- Holds the oil tank on the fast-moving head of a cutting machine.
- Datum: front face of an upright aluminium plate. The tank's axis stands 66 in front of it, and the tank's underside is the zero height.
- Tank: 70 across, with an M12 x 1 outlet stem, 16 long, pointing down. A valve, 22 square, screws onto the stem from below and needs at least 12 of thread.
- The plate has two M4 threads, 12 either side of the axis and 28 below zero.
- Mass with oil and valve: 0.67 kg, centred about 60 up.
- Jerks: 35 N sideways, 13 N fore and aft.
- Every gram on the head slows it.
- 30 a year.

Valve and tank can clamp the bracket between them, so it needs only one plain 12.5 hole and no thread. A 3 mm shelf leaves the valve 13 of the stem's 16.

The shape is a simple angle in 5052 aluminium, which is light and folds well, laser cut and bent once. It is 44 wide; the shelf reaches 88 out, 22 past the stem's axis, and the upright leg is 40 high with two 4.5 holes.

Fore and aft, 13 N at 60 up and the weight at 66 out make about 1.2 N m, or 18 MPa at the bend. Sideways, 35 N at 60 twists the shelf with 2.1 N m, or 16 MPa. Both are low for this alloy, so the angle needs no ribs.

CAD program (CadQuery, mm):

```python
"""Tank bracket."""

import cadquery as cq

CLEAR = {3: 3.4, 4: 4.5, 5: 5.5, 6: 6.6, 8: 9, 10: 11, 12: 13.5}
CAP = 3
CARRIAGE_T = 12
FRONT_PLATE_Y = -30 - CARRIAGE_T
TANK_Y = -108
TANK_Z = 310
TANK_SCREWS = [(-12, 282), (12, 282)]

reach = TANK_Y - FRONT_PLATE_Y
bend = 2 * CAP

part = (
    cq.Workplane("YZ")
    .moveTo(0, -40)
    .lineTo(0, -bend)
    .tangentArcPoint((-bend, 0), relative=False)
    .lineTo(reach - 22, 0)
    .lineTo(reach - 22, -CAP)
    .lineTo(-bend, -CAP)
    .tangentArcPoint((-CAP, -bend), relative=False)
    .lineTo(-CAP, -40)
    .close()
    .extrude(22, both=True)
)
tank_hole = cq.Workplane("XY", origin=(0, reach, 0)).circle(12.5 / 2).extrude(-CAP)
screw_holes = (
    cq.Workplane("XZ")
    .pushPoints([(x, z - TANK_Z) for x, z in TANK_SCREWS])
    .circle(CLEAR[4] / 2)
    .extrude(CAP)
)

result = part.cut(tank_hole).cut(screw_holes)
```
